Third reduction step and last driving pinion of a greased 48 to 1 toy gearbox, turning loose on a fixed steel pin of 2 mm. It must slow its driver 2 to 1 and drive the output 4 to 1.

Heights are from the case's seam, in mm:
- Driver: acetal pinion, 15 teeth, module 0.5, 20°, profile shift +0.25, from 0.7 to 4.95.
- Output gear: acetal, 36 teeth, same module, shift −0.5, from 5.1 to 7.3. It is slid on last, from above.
- Both turn on one axis, 11.25 from the pin.
- Ends: a turning gear's face at 1.0 and the case at 7.45.
- Torque 0.03 N m when the wheel is held; 800 rpm running free.
- 40,000 a year.

The ratios fix 30 teeth for the wheel and 9 for the pinion. I mould both in one piece, in PA6, because both neighbours are acetal and unlike plastics wear better together.

Nine teeth would be undercut without a shift of about 0.47, so the pinion gets +0.5, which matches the output gear's −0.5. At stall its tip takes 30 / 2.93 = 10.2 N. With a 1 mm lever on a root 0.85 thick and 2.2 wide, that is about 40 MPa. Dry nylon has ample reserve, moist nylon little.

The wheel takes the same torque at a radius of 7.9, so only 3.8 N, and its face is 1.3 wide. The pinion's upper tips are chamfered 0.3, so that the output gear slides into mesh.

Below the wheel is a 6 mm hub with a running ring, 3.6 across and 0.6 high. The mould's gate sits on the shoulder beside it, where a stub touches nothing. The bore is 2.1, and each end has 0.15 mm of play.

The part in build123d (millimetres):

```python
"""Second spur gear."""

from math import acos, cos, pi, radians, sin, tan
from build123d import *

HANG = (Align.CENTER, Align.CENTER, Align.MAX)
GEAR_RUN = 0.1  # play of the bore on its pin; the bore is cored by a ground pin and holds +-0.03
LEAD_IN = 0.3
END_PLAY = 0.15
MODULE, PRESSURE, BACKLASH = 0.5, 20, 0.1
SMALL_PINION = 9
WHEEL = 30
SHIFT = 0.25
LAST_SHIFT = 0.5
WHEEL_FORM = (WHEEL, -SHIFT, 1.1, 1.4)
LAST_PINION_FORM = (SMALL_PINION, LAST_SHIFT, 0.85, 1.45)
PIN_D = 2
GEAR_HUB_D = 6
RING_D, RING_H = 3.6, 0.6  # each idler runs on a ring under its hub, and is gated beside it, where the gate's stub touches nothing
CROWN_TOP = 1
SECOND_WHEEL = (3.4, 4.7)
OUTPUT_WHEEL = (5.1, 7.3)
SOCKET_Z, SECOND_TOP = OUTPUT_WHEEL  # the pinion ends level with the output gear's upper face; SOCKET_Z is not used here


def polar(r, angle):
    return r * cos(angle), r * sin(angle)


def involute(angle):
    return tan(angle) - angle


def half_tooth(teeth, shift, r):
    """Half the angle that an involute tooth spans at radius r."""
    pitch_r, alpha = MODULE * teeth / 2, radians(PRESSURE)
    thickness = MODULE * (pi / 2 + 2 * shift * tan(alpha)) - BACKLASH / 2
    return thickness / (2 * pitch_r) + involute(alpha) - involute(acos(min(pitch_r * cos(alpha) / r, 1)))


def gear_outline(teeth, shift, addendum, dedendum):
    """A spur gear with round roots and one tooth on +x."""
    pitch_r = MODULE * teeth / 2
    root, tip = pitch_r + MODULE * (shift - dedendum), pitch_r + MODULE * (shift + addendum)
    foot = pitch_r * cos(radians(PRESSURE))
    flank = [(r, half_tooth(teeth, shift, r)) for r in (foot, (foot + tip) / 2, tip)]
    step, spread = 2 * pi / teeth, flank[0][1]
    with BuildSketch() as gear:
        with BuildLine():
            for k in range(teeth):
                at = k * step
                for side in (-1, 1):
                    ThreePointArc(*[polar(r, at + side * half) for r, half in flank])
                Line(polar(tip, at - flank[2][1]), polar(tip, at + flank[2][1]))
                ThreePointArc(polar(foot, at + spread), polar(root, at + step / 2), polar(foot, at + step - spread))
        make_face()
    return gear.sketch


def pinion_teeth(form, low, high):
    """A pinion whose tips are chamfered at the upper end, which slides into mesh."""
    teeth, shift, addendum, _ = form
    end = MODULE * (teeth / 2 + shift + addendum) - LEAD_IN
    with BuildPart() as pinion:
        extrude(Plane.XY.offset(low) * gear_outline(*form), high - low)
        with Locations((0, 0, high)):
            Cone(end + high - low, end, high - low, align=HANG, mode=Mode.INTERSECT)
    return pinion.part


def plain_bore(d, low, high):
    """A straight bore with a lead-in at its lower end."""
    with BuildPart() as bore:
        with BuildSketch(Plane.XZ):
            Polygon((0, low), (d / 2 + LEAD_IN, low), (d / 2, low + LEAD_IN), (d / 2, high), (0, high), align=None)
        revolve(axis=Axis.Z)
    return bore.part


(low, high), foot = SECOND_WHEEL, CROWN_TOP + END_PLAY
with BuildPart() as gear:
    extrude(Plane.XY.offset(low) * gear_outline(*WHEEL_FORM), high - low)
    add(pinion_teeth(LAST_PINION_FORM, high, SECOND_TOP))
    with Locations((0, 0, low)):
        Cylinder(GEAR_HUB_D / 2, low - foot - RING_H, align=HANG)
        Cylinder(RING_D / 2, low - foot, align=HANG)
    add(plain_bore(PIN_D + GEAR_RUN, foot, SECOND_TOP), mode=Mode.SUBTRACT)

result = gear.part
```
